Four supports carry a small conveyor above a slotted bench, one on each side at two places. The datum is the bench's surface at the bed's side.

- The bed is 30 mm high. The T-slot in its side runs 93 mm above the bench, and the belt passes over its upper edge at 108 mm.
- The bench's slots are parallel to the bed. One lies under it, 10 mm inward; the nearest one outside it is 30 mm outward.
- The bed's slot and the bench's are all 8 mm wide and take M5 nuts.
- The conveyor is squared up after it is put down, so some movement across the bench is needed.
- Each support takes 180 N downward and 25 N sideways, across the belt, at the bed's slot.
- 1,200 a year; damp wiping.

Two slots at right angles to each other's faces suit an L: I laser-cut it from 2 mm stainless steel and fold it once. It needs no coating to stand wiping.

The upright is 38 mm wide and 105 mm high, so it stops 3 mm below the bed's upper edge and stays clear of the belt. Two 5.5 mm holes, 20 mm apart at 93 mm, meet the bed's slot; with two screws the leg can't swing. The foot points outward, 44 mm deep, where a hex key reaches it. Its two holes are slots, 20 × 6 mm across the bench, for squaring up.

Sideways load is the one that counts. Taken as a plain cantilever, 25 N at 93 mm bends the 2 mm sheet with 2.3 N m. At the fold that makes 92 MPa, and in the foot, where the slots leave 26 of the 38 mm, up to 134 MPa, which this steel bears. The 180 N presses the upright with only about 2 MPa. But the foot lies flat only from 4 mm outside the bed's side, past the fold's radius, so this load also bends the fold, with up to 0.7 N m or 28 MPa. With the sideways load that makes about 120 MPa at the fold, which the steel bears too.

A further 3.4 mm hole sits lower in the upright.

The part in FreeCAD (millimetres):

```python
"""Conveyor leg. The bed's side is y = 0."""

import FreeCAD as App
import Part
from FreeCAD import Vector
import math

TOP = 800
BELT_Z = 893
BED = (60, 30)
LEG_W = 38
LEG_T = 2
LEG_FOOT = 44
LEG_HOLES = 20
CLEAR = {2.5: 2.9, 3: 3.4, 4: 4.5, 5: 5.5, 6: 6.6, 8: 9}


def folded(thickness, foot, height):
    """The section of bent sheet in the YZ plane; the inner radius is one thickness."""
    inner = thickness
    outer = 2 * thickness
    diagonal = math.sqrt(0.5)

    def on_bend(radius):
        return Vector(0, -outer + radius * diagonal, outer - radius * diagonal)

    a = Vector(0, -foot, 0)
    b = Vector(0, -outer, 0)
    c = Vector(0, 0, outer)
    d = Vector(0, 0, height)
    e = Vector(0, -thickness, height)
    f = Vector(0, -thickness, outer)
    g = Vector(0, -outer, thickness)
    h = Vector(0, -foot, thickness)
    edges = [
        Part.LineSegment(a, b).toShape(),
        Part.Arc(b, on_bend(outer), c).toShape(),
        Part.LineSegment(c, d).toShape(),
        Part.LineSegment(d, e).toShape(),
        Part.LineSegment(e, f).toShape(),
        Part.Arc(f, on_bend(inner), g).toShape(),
        Part.LineSegment(g, h).toShape(),
        Part.LineSegment(h, a).toShape(),
    ]
    return Part.Face(Part.Wire(edges))


def both(size):
    return (-size, size)


def drill(places, diameter, depth):
    """Holes that go along y from each place."""
    return [Part.makeCylinder(diameter / 2, depth, place, Vector(0, 1, 0)) for place in places]


def slots(places, length, width, depth):
    """Slotted holes along y, down from each place."""
    r = width / 2
    s = length / 2 - r
    outline = Part.Wire([
        Part.LineSegment(Vector(r, -s, 0), Vector(r, s, 0)).toShape(),
        Part.Arc(Vector(r, s, 0), Vector(0, s + r, 0), Vector(-r, s, 0)).toShape(),
        Part.LineSegment(Vector(-r, s, 0), Vector(-r, -s, 0)).toShape(),
        Part.Arc(Vector(-r, -s, 0), Vector(0, -s - r, 0), Vector(r, -s, 0)).toShape(),
    ])
    slot = Part.Face(outline).extrude(Vector(0, 0, -depth))
    return [slot.translated(place) for place in places]


LEG_HEIGHT = BELT_Z - TOP
LEG_BOLT = Vector(0, -BED[0] / 2, LEG_T)  # on the slot beside the bed

t = LEG_T
part = folded(t, LEG_FOOT, LEG_HEIGHT + 12).translated(Vector(-LEG_W / 2, 0, 0)).extrude(Vector(LEG_W, 0, 0))
holes = drill([Vector(x, -t, LEG_HEIGHT) for x in both(LEG_HOLES / 2)], CLEAR[5], t)
holes += drill([Vector(0, -t, LEG_HEIGHT - 28)], CLEAR[3], t)
holes += slots([LEG_BOLT + Vector(x, 2, 0) for x in both(LEG_HOLES / 2)], 20, 6, t)

result = part.cut(holes)
Part.show(result)
```
